A lithium pouch cell, 37 x 25 x 6 mm and 10 g, needs a safe bed in the bottom of a toy vehicle's control box. It lies on a 0.5 mm foam pad and may swell by 0.7 mm; its leads leave at one end, where its protection board is 23.5 mm wide, and turn upward. The box is closed from above by a carrier, whose two ribs, 37.6 mm long and 1 mm wide, reach 1 mm down inside the tray's long walls, and a lid, with four 2.2 mm screws driven from below at x = ±21.3 and y = ±13.3 mm from the middle; their heads are 4.2 mm across and 1.8 mm high and must not touch what lies beneath. The tray stands on studs 4.8 mm across and 1.7 mm high: a row of six at y = 4 mm, with 8 mm pitch, and three at y = -4 mm, with x = -20, 4 and 12 mm. The hull leaves 48 x 32 mm. A hand on the roof can put about 30 N on the rim, none of which may reach the cell. Production is 20,000 a year.

Height comes first: 0.5 mm of pad, 6 mm of cell and 0.7 mm of swelling make a room 7.2 mm deep. Below it is a standard 3.2 mm plate with a hollow underside, whose tubes take the studs, so the tray is 10.4 mm high. The floor is 1.1 mm thick.

The tray is 47.8 x 31.8 mm outside, with walls of 1.5 mm at the floor and, by the draft, 1.4 mm at the rim. The hand's load runs down these walls, past the cell. They stand outside the two rows of studs, so the floor between bends, and that is the place to test.

Bosses 4.6 mm across carry the screws through the corners. They leave about 0.6 mm at the cell's plain end and 1 mm at its lead end, and so locate it lengthwise. Between them the room runs on for nearly 4 mm, where the leads turn up. The lower corners are cut away to a height of 2.1 mm, open to the sides, and take the screw heads.

ABS grips the studs, and a plain two-plate mould forms everything, since all the holes lie along the draw.

The part in CadQuery (millimetres):

```python
"""Cell tray. Stands on the hull's studs and walls the cell in, with room to swell; the screw heads lie in its lower corners."""

import math
import cadquery as cq

PITCH = 8
PLATE = 3.2
GAP = 0.1  # every piece stands this far inside its grid lines
UNIT = PITCH - 2 * GAP
STUD_D = 4.8
GRIP = 0.02  # interference on the studs, about 3 N a stud; brick moulds hold these faces to 0.01
TOP = 1.1
SEAT = PLATE - TOP  # depth of the undrafted stud seat
WALL = (UNIT - STUD_D + GRIP) / 2
TUBE_D = PITCH * math.sqrt(2) - STUD_D + GRIP
TUBE_BORE = 4.7
DRAFT = 0.6
LEAN = math.tan(math.radians(DRAFT))
BOX_L = 6 * PITCH - 2 * GAP
BOX_W = 4 * PITCH - 2 * GAP
BOX_WALL = 1.5
BOX_SCREWS = [(x, y) for x in (-21.3, 21.3) for y in (-13.3, 13.3)]
PILLAR_D = 4.6
SCREW_HOLE_D = 2.4
HEAD_ROOM = 4.8
CELL_T = 6
CELL_SWELL = 0.7
PAD_T = 0.5
TRAY_H = PLATE + PAD_T + CELL_T + CELL_SWELL


def cones(places, r1, r2, height):
    cone = cq.Solid.makeCone(r1, r2, height)
    return places.eachpoint(lambda loc: cone.moved(loc))


def hollow(nx, ny, depth):
    """The room under a brick, with its posts or tubes left standing."""
    places = cq.Workplane("XY").rarray(PITCH, PITCH, nx - 1, ny - 1)
    bores = cones(places, TUBE_BORE / 2, TUBE_BORE / 2 - 2 * depth * LEAN, depth)
    tubes = places.circle(TUBE_D / 2).extrude(depth).cut(bores)
    return (
        cq.Workplane("XY")
        .rect(nx * PITCH - 2 * (GAP + WALL), ny * PITCH - 2 * (GAP + WALL))
        .extrude(depth)
        .cut(tubes)
    )


def box_room(depth):
    """Room between the walls and corner bosses of the control box, from its open rim at z = 0."""
    pillars = cones(
        cq.Workplane("XY").pushPoints(BOX_SCREWS), PILLAR_D / 2, PILLAR_D / 2 + depth * LEAN, depth
    )
    return (
        cq.Workplane("XY")
        .rect(BOX_L - 2 * BOX_WALL, BOX_W - 2 * BOX_WALL)
        .extrude(depth, taper=DRAFT)
        .cut(pillars)
    )


room = box_room(TRAY_H - PLATE).rotate((0, 0, 0), (1, 0, 0), 180).translate((0, 0, TRAY_H))
head_rooms = (
    cq.Workplane("XY")
    .pushPoints([(x + math.copysign(GAP, x), y + math.copysign(GAP, y)) for x, y in BOX_SCREWS])
    .rect(HEAD_ROOM + 4 * GAP, HEAD_ROOM + 4 * GAP)
    .extrude(SEAT)
)
screw_holes = cones(
    cq.Workplane("XY").pushPoints(BOX_SCREWS), SCREW_HOLE_D / 2, SCREW_HOLE_D / 2 + TRAY_H * LEAN, TRAY_H
)

tray = (
    cq.Workplane("XY")
    .rect(BOX_L, BOX_W)
    .extrude(TRAY_H, taper=DRAFT)
    .cut(hollow(6, 4, SEAT))
    .cut(room)
    .cut(head_rooms)
    .cut(screw_holes)
)

result = tray
```
